This is the main floor of a 5 N classroom robot, ten a year, carrying two wheel servos below and the battery above. Measured from the middle of the wheel axle, x to the right and y to the rear, the wheels' inner faces are at x = ±48.5; the servo brackets take M3 screws at (±22, -14) and (±22, 34); posts for the deck above take M3 at (±41, 40) and (±41, 74), the rear pair also holding the caster's bridge; and a battery strap takes 2.2 mm screws at (±33.5, 53). A 58 x 30 battery holder rests centred on (0, 63) with its pull ribbon glued down behind it, two servo leads with 8 mm wide plugs must come up around (0, 10), and the weight acts 30 behind the axle, between the wheels and a caster at y = 74.

The weight bends the deck most at y = 30: 5 x 30 x 44 / 74 = 89 N mm. Over a section 94 wide and 3 thick, that is 89 / 141 = 0.6 MPa, so 3 mm plywood is ample and light. It is flat and full of holes, which suits a laser: one cut, with no tooling.

The deck is 94 wide, leaving 1.5 mm to each wheel. It ends at y = 81, which gives the ribbon 3 mm of deck behind the holder, and the nose tapers to 16 wide at y = -32. Corners are rounded to 2 mm for small hands.

M3 holes are 3.4 and the strap's are 2.4, enough play for the bolted parts to find each other. The lead hole is 13 across, so each plug passes endways and the second can follow beside the first lead.

The part in FreeCAD (millimetres):

```python
"""Lower deck."""

import FreeCAD as App
import Part
from FreeCAD import Vector

M3_CLEAR = 3.4
M2_CLEAR = 2.4
SERVO_MID = 10  # from the shaft to the middle of the case
SERVO_LUG_Z = 28
SERVO_HOLES = (48, 10)
SERVO_SPLINE_Z = 42.5
HORN_T = 2
HORN_FACE = SERVO_SPLINE_Z + HORN_T
WHEEL_W = 8
TRACK = 105
HORN_RECESS = 2
WHEEL_SERVO_X = (TRACK - WHEEL_W) / 2 + HORN_RECESS - HORN_FACE
DECK_T, DECK_R = 3, 2
TAIL_Y = 81
LOWER_OUTLINE = [(8, -32), (47, -23), (47, TAIL_Y - 3), (44, TAIL_Y)]
POST_X, POST_YS = 41, (40, 74)
LEAD_HOLE_Y, LEAD_HOLE_D = 10, 13
BRACKET_X = WHEEL_SERVO_X + SERVO_LUG_Z
BRACKET_SCREW = 12  # from the heel of the angle
BRACKET_YS = [SERVO_MID + way * SERVO_HOLES[0] / 2 for way in (-1, 1)]
BATTERY_Y = 63
STRAP_HOLES = 67
STRAP_HOLE_Y = -10
UP = Vector(0, 0, 1)
SIDES = (1, -1)  # right, left


def both_halves(half):
    return half + [(-x, y) for x, y in reversed(half)]


def mirrored(x, y):
    return [(side * x, y) for side in SIDES]


POSTS = [place for y in POST_YS for place in mirrored(POST_X, y)]
BRACKET_SCREWS = [place for y in BRACKET_YS for place in mirrored(BRACKET_X - BRACKET_SCREW, y)]
STRAP_SCREWS = mirrored(STRAP_HOLES / 2, BATTERY_Y + STRAP_HOLE_Y)
outline = both_halves(LOWER_OUTLINE)
radius = DECK_R
thickness = DECK_T
holes = [(M3_CLEAR, POSTS + BRACKET_SCREWS), (M2_CLEAR, STRAP_SCREWS), (LEAD_HOLE_D, [(0, LEAD_HOLE_Y)])]

points = [Vector(x, y, 0) for x, y in outline]
face = Part.Face(Part.makePolygon(points + points[:1]))
flat = face.extrude(UP * thickness)
corners = [e for e in flat.Edges if abs(e.CenterOfMass.z - thickness / 2) < 0.01]
flat = flat.makeFillet(radius, corners)
for diameter, places in holes:
    for x, y in places:
        flat = flat.cut(Part.makeCylinder(diameter / 2, thickness + 2, Vector(x, y, -1), UP))

result = flat
Part.show(result)
```
